Please design the left lens of a pair of ready-made reading glasses: +1.50 dioptres, worn all day and wiped daily. It sits in a closed plastic rim 3.3 mm deep that stretches over it.

Measure x from the glasses' centre plane and z from the front's lowest point. The rim's opening runs from x 10.6 to 61.1 and z 2.2 to 46.6. Its groove is a 110° V, 0.7 mm deep, halfway through the rim, on a sphere of radius 131.65 mm centred at x 22, z 24. The rim may be stretched by 0.4 mm across; it grows up to 0.36 mm in room air. A pocket in the groove at x 39 has its floor at z 47.6.

The optical centre belongs at x 31.5, z 24. A sun lens passes 0.8 mm in front of the rim, and 1 mm must stay free. Two lenses may weigh 11 g. We need 100,000 a year.

Polycarbonate survives being snapped into a rim and keeps the lens to about 5 g. It scratches, so it is hard coated after injection moulding between polished faces.

The front radius is 132.5 mm, concentric with the groove, and the back is 200 mm: 0.586 x (1/0.1325 − 1/0.200) gives 1.5 dioptres. The back sphere is centred on the line through x 31.5, z 24, which puts the optical centre there. With 2.7 mm at that point, about 1.5 mm is left at the far outer edge, enough to carry the bevel. The front face stops 0.8 mm behind the rim's, so the sun lens clears it by 1.6 mm.

The edge is a 110° bevel with a 0.4 mm flat on its crest, and the lens is 0.4 mm larger than the groove to use the stretch allowed. A flat at z 47 gives the gate a place to be cut, 0.6 mm below the pocket's floor.

The model, in CadQuery:

```python
"""Clear lens left."""

from math import cos, radians, sin, sqrt, tan
import cadquery as cq

BASE_R, CURVE_X, CURVE_Z = 130, 22, 24  # base curve 4
FRAME_T = 3.3
WINDOW = [(10.6, 30.5), (13, 37.6), (20.7, 43.3), (36, 46.6), (49.5, 45.4), (57.4, 40.5), (61.1, 29), (59.9, 19), (55.6, 10.5),
          (46, 3.8), (37, 2.2), (26.5, 3.8), (17, 10.6), (12.5, 21)]
BEVEL, BEVEL_LAND = 110, 0.4  # standard spectacle lens bevel
WRAP = 6.2  # the slope of the curve at the middle of each lens
GROOVE, GROOVE_AT = 0.7, FRAME_T / 2
OVERSIZE = 0.4  # each clear lens is so much larger than its groove, and keeps the rim stretched
LENS_FRONT, LENS_T, LENS_BACK_R = 2.5, 2.7, 200  # +1.50 dioptres in polycarbonate
PUPILS = 63  # between the optical centres
GATE_FLAT_Z = 47  # a flat on the bevel, inside the groove, where the gate is cut off


def on_curve(x, z, depth):
    return cq.Vector(x, sqrt((BASE_R + depth) ** 2 - (abs(x) - CURVE_X) ** 2 - (z - CURVE_Z) ** 2) - BASE_R, z)


def eye_line(window, side, grow=0, count=36):
    """Points (x, z) round a lens opening, grown outward."""
    line = cq.Edge.makeSpline([cq.Vector(x, z, 0) for x, z in window], periodic=True)
    points = [line.positionAt(k / count) + line.tangentAt(k / count).cross(cq.Vector(0, 0, -grow)) for k in range(count)]
    return [(side * p.x, p.y) for p in points]


def ridge(window, side, groove, at, inset=0, rise=0, count=36):
    """Points round the bottom of a lens groove; or drawn in from there, and moved forward along the lens's axis."""
    wrap = radians(side * WRAP)
    axis = cq.Vector(sin(wrap), cos(wrap), 0)
    line = cq.Edge.makeSpline([on_curve(x, z, at) for x, z in eye_line(window, side, groove)], periodic=True)
    return [line.positionAt(k / count) + axis.cross(line.tangentAt(k / count)).normalized() * (side * inset) + axis * rise
            for k in range(count)]


def bevelled(window, side, groove, at, land):
    """A body with a V edge that follows the curve, blunted by a land."""
    run = tan(radians(BEVEL / 2))
    rises = [-run, -land / 2, land / 2, run]
    rings = [ridge(window, side, groove, at, abs(rise) / run, rise) for rise in rises]
    rings = [[cq.Vector(p.x, -15, p.z) for p in rings[0]], *rings, [cq.Vector(p.x, 15, p.z) for p in rings[-1]]]
    wires = [
        cq.Wire.assembleEdges([cq.Edge.makeSpline(ring, periodic=True, parameters=list(range(len(ring) + 1)))])
        for ring in rings
    ]
    return cq.Workplane(obj=cq.Solid.makeLoft(wires, True))


def make_clear_lens(side):
    """A hard-coated polycarbonate meniscus."""
    front_centre = cq.Vector(side * CURVE_X, -BASE_R, CURVE_Z)
    pupil = on_curve(side * PUPILS / 2, CURVE_Z, 0)
    back_centre = pupil + (pupil - front_centre).normalized() * (LENS_FRONT - LENS_T - LENS_BACK_R)
    return (
        bevelled(WINDOW, side, GROOVE + OVERSIZE / 2, GROOVE_AT, BEVEL_LAND)
        .intersect(cq.Workplane(origin=front_centre.toTuple()).sphere(BASE_R + LENS_FRONT))
        .cut(cq.Workplane(origin=back_centre.toTuple()).sphere(LENS_BACK_R))
        .cut(cq.Workplane(origin=(0, 0, GATE_FLAT_Z)).box(200, 100, 10, centered=(True, True, False)))
    )


result = make_clear_lens(-1)
```
